Job: a crank that takes the closing motion off the main shaft of a three-pole breaker, one for each pole.

- Main shaft: 29.97 mm in diameter. It is pushed lengthwise through all its levers by hand, when they are already in place, and must be removable later. The crank is then fixed to it at a set angle, without play in either direction.
- Link pin: 15.95 mm, parallel to the shaft and 50 mm from it.
- Link: its fork is 20.4 mm wide inside and its floor lies 38 mm from the pin. Between link and crank the angle opens from 105° to 162° as the shaft turns 38.5°.
- At the middle pole the next lever on the shaft begins 17 mm from the crank's middle plane.

The link pushes back with up to 5.4 kN. Design the joint to the shaft for the shaft's whole 250 N m, in case one crank has to take it all. We build 1500 a year, for indoor use with condensation.

A shaft that is threaded by hand through levers already in place rules out a press fit. The crank therefore slides on with a 30 mm bore and is then fixed by an 8 mm spring pin driven across hub and shaft. The pin's spring takes up the play. If all 250 N m passed through it, each shear plane would carry 250 / 0.030 = 8.3 kN, well under half its strength.

The pin runs at right angles to the arm. Along the arm, its hole would have to be drilled through the eye.

The crank is milled from C45, 20 mm thick throughout, which leaves 0.2 mm on each side in the link's fork. The hub is 50 mm in diameter, so it gives the pin 10 mm of wall at each end and a standard 50 mm pin fills it. The eye has a radius of 16 mm, 22 mm short of the fork's floor. Its pressure on the link pin is 5400 / (16 × 20) = 17 MPa.

Bare C45 would rust in the condensation and seize on the shaft. The crank is therefore blackened and oiled, which leaves the bore at its size, and the bore is greased before the shaft goes through.

The model, in FreeCAD:

```python
"""Pole crank."""

import math
import FreeCAD as App
import Part
from FreeCAD import Vector

O = Vector(0, 0, 0)


def polar(centre, radius, angle):
    return centre + Vector(radius * math.cos(math.radians(angle)), radius * math.sin(math.radians(angle)), 0)


SHAFT_D = 30
HUB_D = 50
CRANK_R = 50
LEVER_T = 20
PIN_D = 16
Y, Z = Vector(0, 1, 0), Vector(0, 0, 1)


def pinned_bore(length):
    bore = Part.makeCylinder(SHAFT_D / 2, length, Vector(0, 0, -length / 2), Z)
    pin = Part.makeCylinder(8 / 2, 2 * HUB_D, Vector(0, -HUB_D, 0), Y)
    return bore.fuse(pin)


def lever_arm(hub_r, length, eye_r, thickness):
    lean = 90 - math.degrees(math.asin((hub_r - eye_r) / length))
    eye, half = Vector(length, 0, 0), thickness / 2
    a, b, c, d = polar(O, hub_r, lean), polar(O, hub_r, -lean), polar(eye, eye_r, -lean), polar(eye, eye_r, lean)
    edges = [
        Part.Arc(a, Vector(-hub_r, 0, 0), b).toShape(),
        Part.LineSegment(b, c).toShape(),
        Part.Arc(c, Vector(length + eye_r, 0, 0), d).toShape(),
        Part.LineSegment(d, a).toShape(),
    ]
    face = Part.Face(Part.Wire(edges))
    face.translate(Vector(0, 0, -half))
    return face.extrude(Vector(0, 0, thickness))


crank = lever_arm(HUB_D / 2, CRANK_R, 16, LEVER_T)
crank = crank.cut(pinned_bore(LEVER_T))
crank = crank.cut(Part.makeCylinder(PIN_D / 2, 2 * LEVER_T, Vector(CRANK_R, 0, -LEVER_T), Z))

result = crank
Part.show(result)
```
